Returned books slide off a ramp and fall about 0.4 m into a robot's bin, and this part has to soften the landing and keep them off the screw heads in the bin's floor. The bin is 364 mm wide inside with two half-round ends of 182 mm radius, their centres 34 mm apart; four M4 screws with 9 mm washers stand 4.8 mm above its floor, 105 mm to the front and rear of the middle and 80 mm to each side, and must be reached with a driver from above. Up to 30 kg of books lies on it indoors, at least 380 mm of the 410 mm above the floor must stay free for them, and 60 are needed a year.

Soft landing and flat support both point to a plain slab of closed-cell polyethylene foam of about 30 kg/m³, cut from sheet with no tool to pay for.

It is 10 mm thick. That covers the 4.8 mm screw heads with 5.2 mm to spare and leaves 400 mm for books. The full load is light for it: 300 N on one A4 book's 0.062 m² is 4.8 kPa, and this foam takes about 40 kPa to give by a quarter, which would still leave 7.5 mm, above the screw heads. Soft upholstery foam won't do: it gives by 40% at 3 to 5 kPa, so under 4.8 kPa the softer sorts sink by more than half, down to the screw heads.

The outline follows the bin with 1 mm of gap all round, so it drops in, cannot wander, and lifts out for cleaning without glue. Four 11 mm holes sit over the screws. They clear the 9 mm washers by 1 mm a side and let the driver through, so the bin can be unscrewed with the pad in place. The holes are symmetrical, so the pad fits either way round and either side up.

CAD program (build123d, mm):

```python
"""Bin pad."""

from build123d import *

SKIN = 3  # the bin's wall
ACCESS_D = 11  # holes for the driver
BIN_R = 185
BIN_STRAIGHT = 34
BIN_PAD = 10
BIN_HOLES = (105, 80)


def four(x, y, about=(0, 0)):
    return [(about[0] + a * x, about[1] + b * y) for a in (1, -1) for b in (1, -1)]


def pierce(d, points):
    """Round holes in the sketch that is being drawn."""
    with Locations(*points):
        Circle(d / 2, mode=Mode.SUBTRACT)


inset = SKIN + 1
t = BIN_PAD
holes = ACCESS_D

with BuildPart() as slab:
    with BuildSketch():
        SlotCenterToCenter(BIN_STRAIGHT, 2 * (BIN_R - inset))
        if holes:
            pierce(holes, four(*BIN_HOLES))
    extrude(amount=t)

result = slab.part
```
